A vacuum vessel has a ceramic ring between two copper housings. We need the metal seat between the ceramic's end and the housing that stands on it, at both ends: 4,000 a year.

The alumina ring is 86 outside and 75 inside, with 0.3 chamfers, and its flat end is metallised. The housing's mouth is a bare sheet edge, from 76.7 to 79.4 mm in diameter, and is brazed upright on your piece at about 800 °C. The joint must hold high vacuum for life, with air outside, and stand a bake at 400 °C. Copper shrinks about twice as much as alumina on cooling, and the ceramic must not crack.

Cooling from 800 °C, copper at the 39 mm radius of the mouth would shrink about 39 × 780 × 11e-6 = 0.33 mm more than the alumina. Something has to yield, and it must not be the ceramic. Annealed oxygen-free copper foil, 0.3 thick, is soft and thin enough to stretch with little force.

The ring is 85.4 outside and 75.6 inside, exactly the flat between the chamfers. It covers all of the metallised face and doesn't overhang either edge. The housing's edge lands well inside it, with 3 mm of foil outside and 0.5 inside for the filler to form a fillet.

A flat ring is cut by laser from sheet without a tool. Burrs have to come off, since they would hold the brazed faces apart.

CAD program (CadQuery, mm):

```python
"""Seal ring. Covers the insulator's metallised end; the housing's mouth is brazed to it on edge."""

import cadquery as cq

INSULATOR_D = 86
INSULATOR_CHAMFER = 0.3
INSULATOR_BORE = 75
FOIL_T = 0.3
FOIL_D, FOIL_BORE = INSULATOR_D - 2 * INSULATOR_CHAMFER, INSULATOR_BORE + 2 * INSULATOR_CHAMFER

result = (
    cq.Workplane("XY")
    .circle(FOIL_D / 2)
    .circle(FOIL_BORE / 2)
    .extrude(FOIL_T)
)
```
